Needed: a ring that clamps the rubber seat of a DN500 butterfly valve and comes off from the flange face, even after years in water. Datum: the centre of the seat's plane, x toward the pipe flange.

- Body: a 498 mm bore out to a shoulder at x = 48.5 mm, then a 533 mm recess to the pipe joint at x = 66.5 mm. The shoulder has twelve M8 threads on a 512 mm circle, the first at 15°.
- Seat: a T-section whose root, outside 489 mm diameter, runs from x = -8 to +9.2 mm and must be squeezed to 16 mm. Its web ends at x = 5 mm and must not be squeezed. The lip inside it needs backing when pressure comes from the stem's side.
- Disc: its edge swings past on a sphere of 240 mm radius centred at x = -48 mm.

Test pressure is 11 bar, water up to 50 °C. We make 400 a year.

What matters here is a fixed squeeze. The ring's flange lands metal to metal on the body's shoulder, and a sleeve reaches from there to x = 8 mm. The root is then always 16 mm wide, however hard the screws are tightened. A step back to x = 5 mm just meets the web.

The bore tapers from 482 mm at the mouth to a nose of 475 mm at x = 8 mm, which backs the lip. It still clears the disc's edge by √(56² + 237.5²) - 240 = 4 mm.

With pressure from the stem's side, seat and ring are pushed outward with at most π × (249² - 235²) × 1.1 = 23 kN, about 2 kN on each M8 screw. The flange is 14 mm thick; counterbores 8.5 mm deep sink the heads, and its front stays 4 mm below the pipe joint. Four M8 jacking threads between the screws draw a stuck ring.

Ductile iron, sand cast and turned, gives a stiff ring of this size from a simple pattern.

The part in CadQuery (millimetres):

```python
"""Seat retainer. Origin: in the seat's plane. Its bore tapers to a nose, which backs the seat's lip against pressure from the stem's side."""

import cadquery as cq

FLANGE_FRONT = 110.5
SEAT_BED_R = 249
SEAT_HOOK_R = 244
SEAT_X = 48
SEAT_WEB = 10
SEAT_ROOT = 16
RETAINER_R, RETAINER_BORE_R, RETAINER_BACK, RETAINER_SCREW_R, RETAINER_SINK = 266, 241, 96.5, 256, 8.5
RETAINER_NOSE_X, RETAINER_NOSE_R = 8, 237.5  # the retainer's bore is narrowest here, just before the seat's lip
CLEARANCE = {3: 3.4, 4: 4.5, 5: 5.5, 6: 6.6, 8: 9, 10: 11, 12: 13.5, 14: 15.5, 20: 22}  # ISO 273

web, root, back, front, sleeve = SEAT_WEB / 2, SEAT_ROOT / 2, RETAINER_BACK - SEAT_X, FLANGE_FRONT - SEAT_X, SEAT_BED_R - 0.25
smallest, largest = cq.selectors.RadiusNthSelector(0), cq.selectors.RadiusNthSelector(-1)

retainer = (
    cq.Workplane("XY")
    .polyline([
        (web, RETAINER_BORE_R), (web, SEAT_HOOK_R), (root, SEAT_HOOK_R), (root, sleeve), (back, sleeve),
        (back, RETAINER_R), (front, RETAINER_R), (front, RETAINER_BORE_R), (RETAINER_NOSE_X, RETAINER_NOSE_R),
    ])
    .close()
    .revolve(360, (0, 0, 0), (1, 0, 0))
)
retainer = retainer.edges(smallest).fillet(1)  # the nose
retainer = retainer.faces(">X").edges(largest).fillet(1)
retainer = retainer.faces(">X").edges(smallest).fillet(1.5)

retainer = (
    retainer.copyWorkplane(cq.Workplane("YZ", origin=(front, 0, 0)))
    .polarArray(RETAINER_SCREW_R, 15, 360, 12)
    .cboreHole(CLEARANCE[8], 14, RETAINER_SINK)
)

# jacking taps
retainer = (
    retainer.copyWorkplane(cq.Workplane("YZ", origin=(front, 0, 0)))
    .polarArray(RETAINER_SCREW_R, 0, 360, 4)
    .hole(8)
)

result = retainer
```
